Photo and video keys for a hand-held toy transmitter: one design, used twice in each set, 200,000 a year.

Heights are from the panel's outer face. The panel is 2 mm thick with 7.6 mm holes, 14 mm apart. A thin film on the panel has 8.2 mm holes. Under each hole stands a tactile switch with a 3.5 mm plunger, its top 5.0 mm below the outer face. It travels 0.25 mm and clicks at 1.6 N.

The key goes in from behind before the switch board is fitted, and must not fall out. It must never hold the switch down by itself, even with moulding tolerances. A thumb should find it without looking, and may push with 20 N.

The key is a small ABS cap, injection moulded. Its 7.2 mm body leaves 0.2 mm all round in the hole and stands 2 mm out of the panel, with a 1 mm round on the edge for the thumb.

A 9.6 mm flange, 1 mm thick, keeps it in. With the key resting on the plunger, the flange lies 0.3 mm below the panel's back. A key moulded slightly long can rise into that gap instead of loading a switch that needs only 0.25 mm to close.

The inside is hollowed to 5 mm, which leaves walls of about 1.1 mm. A 2 mm stem reaches from the 1.4 mm top to the plunger. Its root is thicker than the top, so a shallow sink mark may show in the middle of the thumb's face; the key works all the same. The stem tapers to 1.8 mm, so a 20 N push gives about 8 MPa, well within ABS.

The part in CadQuery (millimetres):

```python
"""Panel button. z = 0 is the panel's back, 2 mm below its outer face; z points out of the panel."""

import math
import cadquery as cq

DRAFT = 1
CASE_WALL = 2
PANEL_TOP = 2
KEY_FLOAT = 0.3
KEY_D = 7.2
KEY_TOP = 4
KEY_BOARD_Z = -8
TACT_LOW = 5


def tan(degrees):
    return math.tan(math.radians(degrees))


KEY_FLANGE = PANEL_TOP - CASE_WALL - KEY_FLOAT


def make_panel_button():
    under = KEY_FLANGE
    ceiling = KEY_TOP - 1.4
    stem_end = KEY_BOARD_Z + TACT_LOW
    flange_r = (KEY_D + 2.4) / 2
    hollow_r = (KEY_D - 2.2) / 2
    profile = [
        (0, KEY_TOP),
        (KEY_D / 2 - (KEY_TOP - under) * tan(DRAFT), KEY_TOP),
        (KEY_D / 2, under),
        # flange, hollow and stem
        (flange_r, under),
        (flange_r, under - 1),
        (hollow_r, under - 1),
        (hollow_r - (ceiling - under + 1) * tan(DRAFT), ceiling),
        (1, ceiling),
        (1 - (ceiling - stem_end) * tan(DRAFT), stem_end),
        (0, stem_end),
    ]
    return (
        cq.Workplane("XZ")
        .polyline(profile)
        .close()
        .revolve(360, (0, 0), (0, 1))
        .edges(">Z")
        .fillet(1)
    )


result = make_panel_button()
```
